At the front of each side thruster sits a floodlight under a clear dome. We need the part between them and the motor's oil: oil at sea pressure, 2 MPa, behind it, dry air in front. Twelve a year.

From the joint with the pod, forward, with angles from starboard downward:

- Pod: 226 across, bore 160, room for a spigot 22 deep; six M6 threads on a 180 circle, first at 30°. Sea water reaches this joint.
- Dome: edge at 17, outside 226. Its bore is 210 for the first 13 mm, then 206. Six M5 screws enter radially, 8 mm from its edge, every 60° from 0°.
- Lamp: 114 across, back face at 30, plugs behind it. A ring clamps it with three M5 on a 130 circle, first at 90°.
- Cable: M16 penetrator with a 12 mm stud, screwed in from the oil side, 34 above the axis.

The floor has to hold back the oil. I make it 22 mm thick, the full depth of the spigot. As a plain disc on the bore's 80 mm radius it sees 1.24 × 2.0 × 80² / 22² = 33 MPa, well within 6061-T6 even with the M16 hole through it.

The head is turned from 6061. In front of the floor a 90 mm pocket, 30 deep, leaves room for the lamp's plugs, and a wider step seats the lamp itself.

The dome fits over two lands. The screws enter the wider one, 209.8 across. The O-ring lies in the narrower one, 205.8 across, further in. As the dome slides on, its screw holes therefore pass clear of the ring and cannot cut it.

The M6 screws to the pod stand inside the dome, yet sea water can creep up their holes from the joint. Their heads therefore sit in 13 mm counterbores that take sealing washers.

The part in OpenSCAD (millimetres):

```openscad
// Lamp head. z = 0 is the joint with the pod; Z points forward and Y down.
// Shuts the motor's oil space and carries lamp and dome. The feed-through goes
// in from the oil side, and leaves the pocket free for the lamp's plugs.

$fn = 96;
eps = 0.01;

PITCH = 0.8;  // M5
CLEAR = 6.6;  // M6
POD_R = 113;
POD_BORE = 160;
SPIGOT = 22;
GROOVE = 4;
GROOVE_DEPTH = 2.35;
LAMP_LEAD_R = 34;
DOME_ANGLES = [0:60:300];
LAMP_RIM = 17;
DOME_SEAT = 28;
DOME_WALL = 10;
DOME_SCREW_Z = 8;
DOME_STEP = 2;
DOME_LAND = 13;
DOME_GROOVE_Z = 19;
LAMP_BOLT_R = 90;
LAMP_D = 114;
LAMP_Z = 30;
LAMP_SCREW_R = 65;

// Points of an O-ring groove that starts at z in the radius r, in rising z.
function groove(r, z, width = GROOVE, depth = GROOVE_DEPTH) =
    [[r, z], [r - depth, z], [r - depth, z + width], [r, z + width]];

// A hole down from the origin.
module hole(d, depth) {
    translate([0, 0, -depth]) cylinder(d = d, h = depth + eps);
}

// A blind metric thread, its tap drill three pitches deeper.
module tapped(d, depth) {
    hole(d, depth);
    hole(d - PITCH, depth + 3 * PITCH);
}

// Places on a bolt circle, looking up Z.
module circle_of(count, r, z, first = 0) {
    for (k = [0:count - 1])
        rotate([0, 0, first + 360 * k / count]) translate([r, 0, z]) children();
}

// A place on a cylinder about Z, looking outward.
module radial(angle, r, z) {
    rotate([0, 0, angle]) translate([r, 0, z]) rotate([0, 90, 0]) children();
}

// The sealed spigot that enters a motor housing, in rising z up to its shoulder.
function spigot_line(r) =
    [[r - 1, -SPIGOT], [r, 2 - SPIGOT], each groove(r, -9 - GROOVE), [r, 0]];

r = POD_R - DOME_WALL - 0.1;
top = LAMP_RIM + DOME_SEAT;
step = LAMP_RIM + DOME_LAND - 0.5;
wide = r + DOME_STEP;

difference() {
    rotate_extrude($fn = 360)
        polygon([
            [0, -SPIGOT],
            each spigot_line(POD_BORE / 2 - 0.03),
            [POD_R, 0], [POD_R, LAMP_RIM],
            [wide, LAMP_RIM], [wide, step], [r, step + DOME_STEP],
            each groove(r, LAMP_RIM + DOME_GROOVE_Z),
            [r, top - 2], [r - 1, top],
            [LAMP_D / 2 + 0.25, top], [LAMP_D / 2 + 0.25, LAMP_Z],
            [45, LAMP_Z], [45, 0], [0, 0]
        ]);

    translate([0, -LAMP_LEAD_R, 0]) hole(16, SPIGOT + eps);

    circle_of(6, LAMP_BOLT_R, top, 30) {
        hole(CLEAR, top + eps);
        hole(13, 8);
    }

    circle_of(3, LAMP_SCREW_R, top, 90) tapped(5, 14);

    for (a = DOME_ANGLES)
        radial(a, wide, LAMP_RIM + DOME_SCREW_Z) tapped(5, 14);
}
```
